- Job: hinge that joins the nose or tail arm of a crop drone to its plastic body. The arm swings 90° down for transport.
- Datum: centre of the cable opening on the wall's outer face; x outward, y up, z sideways.
- Wall: nylon, 3.6 mm thick at the datum; its inner face has 0.6° of draft, which makes it 3.82 mm at the lower holes and 3.37 mm at the upper ones. It has a 25 mm cable opening whose grommet is 28 mm across, and four 9.2 mm holes at y 22 and -21, z ±13. A 3 mm metal plate with 5.5 mm holes lies behind it.
- Arm root: 44.4 mm wide over its bushes; turns on an 8 mm pin along z at x 21, y -30. Its flat tail, from y -20 to 21, stops at x 7.
- A lock barrel, M14 x 1, enters from one side at x 21, y 8; the mirrored place takes a plug.
- Load: 190 N upward, 523 mm outboard of the pin.
- Spray and fertiliser dust; 4,000 needed a year.

Thrust presses the arm's tail against its stop, with the pin as the other half of the couple: 190 x 523 / 51 = 1.95 kN. Two lugs share that, about 16 MPa on the pin holes.

A380 die casting gives lugs, stop and cable way in one shot. One machining set-up then cuts the faces and bores that matter. The thrust faces are milled 44.6 mm apart, 0.1 mm clear of the bushes on each side. Raised bosses give the lock's thread 10 mm of length.

At the wall the moment is 190 N x 544 mm = 103 N m. Over 51 mm, from the lower bolts to the upper edge, it pulls each of the two lower M5 bolts with 1.0 kN. Clamped nylon would relax, so four spigots reach through the wall and end 0.05 mm short of its inner face. The plate then bears on metal after a slight squeeze. A bar between the lugs stops the hanging arm.

The model, in build123d:

```python
"""End bracket. The origin lies 21 mm outboard of the brief's datum, abreast of the pin. UP and DOWN are +z and -z, which point sideways on the drone."""

import math
from build123d import *

SIDES = (1, -1)
UP, DOWN, RIGHT, LEFT, FORE, AFT = (Vector(v) for v in ((0, 0, 1), (0, 0, -1), (1, 0, 0), (-1, 0, 0), (0, 1, 0), (0, -1, 0)))
FINE_DRAFT = 0.6
BELLY = 624
FRAME_WALL = 4.2
FRAME_FLOOR = 3.5
FLOOR = BELLY + FRAME_FLOOR
PORT_D = 25
PIVOT_OFF, PIVOT_D, LOCK_OFF = 30, 8, 8
BUTT, LUG = 14, 13  # stop face behind the pivot, lug edge before it
CHEEK_OUT = 21.2
FORK_GAP = 22.3
BRACKET_HALF = 30
CHEEK = [(-BUTT, 21), (12, 19.5), (29, 7), (31, 0), (30, -19), (10, -37), (3, -41), (-5, -41), (-11, -35), (-BUTT, -20)]
BARREL_M = 14
LOCK_BOSS, MAST_BOSS, BOSS_TOP = 20, 17, 32.3  # the lock's boss gives its thread its length; MAST_BOSS is not used here
SPOT_D, SPOT_W, SPOT_AT = 63, 2, 22.5  # milled thrust faces inside the lugs
END_BACK, END_BOLTS = 21, [(y, 13 * s) for y in (22, -21) for s in SIDES]
END_CHEEK = [(-END_BACK, 30), (-12, 29.8), (9, 21), (LUG, 16), (LUG, -38), (2, -51), (-END_BACK, -51.5)]
END_STOP = -43.5  # a bar between the lugs, on which the hanging arm stops
SPIGOT_D = 9
END_Z = 685


def tan(degrees):
    return math.tan(math.radians(degrees))


def sketch(points, on=Plane.XY, at=0, r=0):
    """A closed outline, at a distance from a plane, with its corners rounded."""
    face = Face(Wire.make_polygon(points))
    if r > 0:
        face = face.fillet_2d(r, face.vertices())
    return on.offset(at) * face


def slab(points, z0, z1, r=0, on=Plane.XY, mode=Mode.ADD):
    """A straight extrusion."""
    add(Solid.extrude(sketch(points, on, z0, r), on.z_dir * (z1 - z0)), mode=mode)


def peg(at, along, d, length, draft=0):
    """A round solid, d across where it starts, that narrows by its draft."""
    plane = Plane(Vector(at), z_dir=along)
    return Solid.make_cone(d / 2, d / 2 - length * tan(draft), length, plane) if draft else Solid.make_cylinder(d / 2, length, plane)


def boss(at, along, d, length, draft=0, mode=Mode.ADD):
    add(peg(at, along, d, length, draft), mode=mode)


def hole(at, along, d, depth, draft=0):
    add(peg(at, along, d, depth, draft), mode=Mode.SUBTRACT)


def cross_hole(at, along, d, half):
    hole(Vector(at) - along * half, along, d, 2 * half)


def wall_at(z):
    """The body's wall thins upward by the draft of its inside; z is here the height above the ground."""
    return FRAME_WALL - (z - FLOOR) * tan(FINE_DRAFT)


def bracket_top(x):
    """Half the width of the bracket, at x from the wall."""
    return BRACKET_HALF - x * tan(FINE_DRAFT)


def wedge_room(plan, x0, half0, x1, half1):
    """An outline of the bracket, extruded between faces that have draft along x."""
    with BuildPart() as room:
        slab(plan, -40, 40)
        slab([(x0, half0), (x1, half1), (x1, -half1), (x0, -half0)], -120, 120, on=Plane.XZ, mode=Mode.INTERSECT)
    return room.part


def lock_core(lock, s):
    return peg((*lock, s * BOSS_TOP), DOWN * s, BARREL_M - 1.6, BOSS_TOP - CHEEK_OUT, 2)


def thread_bosses(lock, *masts):
    """On the bracket's two sides; the lock's holes are cored."""
    for s in SIDES:
        for at, d in ((lock, LOCK_BOSS), *((at, MAST_BOSS) for at in masts)):
            boss((*at, s * BOSS_TOP), DOWN * s, d, 4, -10)
        add(lock_core(lock, s), mode=Mode.SUBTRACT)


def fork_room(plan, edge):
    """The gap between the lugs as cast, a little under size at their edge."""
    return wedge_room(plan, edge - 80, FORK_GAP - 0.25 - 80 * tan(FINE_DRAFT), edge + 40, FORK_GAP - 0.25 + 40 * tan(FINE_DRAFT))


def machine_lugs(point):
    """Thrust faces, pivot bore and lock thread; point turns a place on the arm into one on the bracket."""
    for s in SIDES:
        hole((*point(SPOT_AT, -PIVOT_OFF), s * FORK_GAP), DOWN * s, SPOT_D, SPOT_W)
    cross_hole((*point(0, -PIVOT_OFF), 0), UP, PIVOT_D, 40)
    cross_hole((*point(0, LOCK_OFF), 0), UP, BARREL_M, 40)


def spigot_length(y):
    return wall_at(END_Z + y) - 0.05


def end_casting():
    with BuildPart() as casting:
        add(wedge_room(END_CHEEK, -END_BACK, BRACKET_HALF, 100 - END_BACK, bracket_top(100)))
        thread_bosses((0, LOCK_OFF))
        toe, heel = (Vector(y + PIVOT_OFF, -PIVOT_OFF - x) for x, y in CHEEK[4:6])  # the cheek's edge when folded
        stop = heel + (toe - heel) * ((END_STOP - 0.3 - heel.Y) / (toe.Y - heel.Y))
        add(fork_room([(-BUTT, 60), (-BUTT, END_STOP), stop, toe, (40, toe.Y), (40, 60)], LUG), mode=Mode.SUBTRACT)
        hole((-END_BACK, 0, 0), RIGHT, PORT_D + 4, END_BACK - BUTT, -3)  # clears the grommet's lip
        for y, z in END_BOLTS:
            boss((-END_BACK, y, z), LEFT, SPIGOT_D, spigot_length(y), 2)
    return casting.part


with BuildPart() as bracket:
    add(end_casting())
    machine_lugs(lambda *p: p)
    for y, z in END_BOLTS:
        hole((-BUTT, y, z), LEFT, 5, END_BACK - BUTT + FRAME_WALL)

result = bracket.part
```
